- Job: the fixed core of a tripod head's pan bearing. It is screwed to the base, and the housing turns round it.
- Datum: upper face of the lower glide washer, on the pan axis.
- Glide washers, 25 mm outside and 21.5 mm inside, lie below and above. The upper one's face is at 4.6 mm; 0.1 mm of end play is wanted.
- The base's round boss, 20.9 mm across, reaches up to 1.1 mm and must be centred.
- Three M2.5 screws come up through the boss on an 8.2 mm radius, ending at 4.4 mm.
- A 6.35 mm tripod stud may rise through the centre; a 9.5 mm thread adapter must be stopped at the boss.
- The surrounding skirt has a 25.5 mm bore. A brake shoe curved to 12.5 mm radius presses on the rim with 500 N.
- Carries 30 N and a 2 N·m tipping moment. Greased; occasional damp.
- 5,000 a year.

The washers and the shoe settle the outline: a disc 25 mm across and 4.5 mm thick, which leaves the 0.1 mm of end play and 0.25 mm all round inside the skirt.

I turn it from 6061-T6 bar and anodise it, which gives the rim a hard face for the shoe. The shoe meets it over 10 × 4.4 mm, so at 500 N the pressure is only about 11 MPa.

A recess 21 mm across and 1 mm deep in the underside drops over the boss and centres the hub, so the screws only clamp. They enter three tapped through holes and engage about 3.3 mm, ending just below the top face, clear of the upper washer.

The centre hole is 7 mm. A 1/4 inch stud passes it, while the 9.5 mm adapter meets solid metal.

The model, in FreeCAD:

```python
"""Hub. z = 0 is its underside, which stands 0.1 mm above the brief's datum when the hub is screwed to the boss."""

import math

import FreeCAD as App
import Part
from FreeCAD import Vector

SMALL_SCREW = 2.5
BOLTS = 3
BOLT_R = 8.2
RING_HOLE = 21
HUB_D = 25
HUB_H = 4.5
HUB_SEAT = 1
HUB_HOLE = 7

hub = Part.makeCylinder(HUB_D / 2, HUB_H)
hub = hub.cut(Part.makeCylinder(RING_HOLE / 2, HUB_SEAT))
hub = hub.cut(Part.makeCylinder(HUB_HOLE / 2, HUB_H))
for i in range(BOLTS):
    angle = 2 * math.pi * i / BOLTS
    position = Vector(BOLT_R * math.cos(angle), BOLT_R * math.sin(angle), 0)
    hub = hub.cut(Part.makeCylinder(SMALL_SCREW / 2, HUB_H, position))

result = hub
Part.show(result)
```
